On a fixed, hardened 1.2 mm pin in a servo gearbox runs a small compound gear at up to 9,200 rpm, and this is its pinion, which passes on 41 mN·m at stall. Heights run forward from the gearbox floor: a shim ends at 0.1, a brass wheel 0.6 mm thick has to be carried from 0.2 to 0.8, and the next gear on the pin starts at 2.03. The pinion drives a hardened 31-tooth wheel (module 0.3, 25°, shift -0.5) at 5.85 mm centres between 1.1 and 1.8. The brass wheel's bore is shaped to eight such teeth cut down to 2.55 mm across, with a 45° countersink to 2.85 mm in its front face; everything runs in grease, and we build 1,500 a year.

The pinion is its own bearing on a hard pin, so it is 16MnCr5, hobbed and case hardened, with a 1.22 mm bore.

The centre distance gives eight teeth. At 25° so few would be undercut without a shift of about 0.3, and the mating wheel asks for 0.5, which also thickens the roots. The root circle is 1.95 mm and leaves 0.365 mm of wall round the bore. The tooth load is modest: 41 mN·m / 1.2 mm = 34 N.

The teeth run on through the rear seat, where they are turned down to 2.57 mm. They key the brass wheel there, with a 0.02 mm press, and the full teeth form its shoulder.

Both ends taper over 0.07 mm to a 1.9 mm ring, so only plain metal touches the neighbours. The pinion is 1.87 mm long and floats 0.03 mm at each end.

The model, in CadQuery:

```python
"""Lower pinion."""

import math
import cadquery as cq

LEAD_IN = 0.1
MODULE, TOOTH_THINNING = 0.3, 0.01
FIRST_FACE, SECOND_FACE = 0.6, 0.7
TEETH, ANGLE, SHIFT, RELIEF = 8, 25, 0.5, 0.1
DECK = 16
WHEEL_GAP = 0.3
END_FLOAT = 0.03
THRUST_D, THRUST_H = 1.9, 0.07  # plain rings at the pinions' ends keep the teeth off their neighbours
SHIM_T = 0.1
LOWER_LEVEL = DECK + SHIM_T + END_FLOAT + THRUST_H
CENTRE_LEVEL = LOWER_LEVEL + FIRST_FACE + WHEEL_GAP
UPPER_LEVEL = CENTRE_LEVEL + SECOND_FACE + WHEEL_GAP
RUN_PLAY = 0.02
PRESS = 0.02
TOOL_R = 0.2
PIN_D = 1.2
STUB_DEPTH = 0.3

tip_d = MODULE * (TEETH + 2 + 2 * SHIFT) - RELIEF
root_d = MODULE * (TEETH - 2.5 + 2 * SHIFT)


def polar(r, degrees):
    return r * math.cos(math.radians(degrees)), r * math.sin(math.radians(degrees))


def tooth_gaps(rear, front):
    """The gaps of an involute gear that has a tooth on +X."""
    alpha = math.radians(ANGLE)
    pitch_r = MODULE * TEETH / 2
    base_r, root_r, top_r = pitch_r * math.cos(alpha), root_d / 2, tip_d / 2 + 0.01
    thickness = MODULE * (math.pi / 2 + 2 * SHIFT * math.tan(alpha)) - TOOTH_THINNING

    def half_gap(r):
        roll = math.acos(min(base_r / r, 1))
        return math.degrees(math.pi / TEETH - thickness / (2 * pitch_r) - math.tan(alpha) + alpha + math.tan(roll) - roll)

    radii = [base_r + (top_r - base_r) * (k / 4) ** 1.5 for k in range(5)]
    right, left = [[polar(r, side * half_gap(r)) for r in radii] for side in (-1, 1)]
    root = [polar(root_r, k * half_gap(root_r)) for k in (-1, 0, 1)]
    gap = (
        cq.Workplane("XY", origin=(0, 0, rear))
        .moveTo(*root[0])
        .lineTo(*right[0])
        .spline(right[1:], includeCurrent=True)
        .lineTo(top_r + MODULE, 0)
        .lineTo(*left[-1])
        .spline(left[-2::-1], includeCurrent=True)
        .lineTo(*root[2])
        .threePointArc(root[1], root[0])
        .close()
        .extrude(front - rear)
        .val()
    )
    return cq.Workplane("XY").polarArray(0, 180 / TEETH, 360, TEETH).eachpoint(lambda loc: gap.moved(loc))


bore = PIN_D + RUN_PLAY
stub_d = root_d + 2 * STUB_DEPTH
ring, seat, tip = THRUST_D / 2, (stub_d + PRESS) / 2, tip_d / 2

# Z 0 is the shoulder. The stub ends flush with the wheel, so that the two meet in a closed seam.
LOWER_TOP = LOWER_LEVEL + FIRST_FACE
UPPER_END = UPPER_LEVEL - THRUST_H
stub = LOWER_LEVEL - LOWER_TOP
rear = stub - THRUST_H
front = UPPER_END - END_FLOAT - LOWER_TOP
teeth_end = front - THRUST_H

blank = (
    cq.Workplane("XZ")
    .moveTo(bore / 2, rear + LEAD_IN)
    .lineTo(bore / 2 + LEAD_IN, rear)
    .lineTo(ring, rear)
    .lineTo(seat, stub)
    .lineTo(seat, -TOOL_R)
    .tangentArcPoint((seat + TOOL_R, 0), relative=False)
    .lineTo(tip, 0)
    .lineTo(tip, teeth_end)
    .lineTo(ring, front)
    .lineTo(bore / 2, front)
    .close()
    .revolve(360, (0, 0, 0), (0, 1, 0))
)

result = blank.cut(tooth_gaps(rear, front))
```
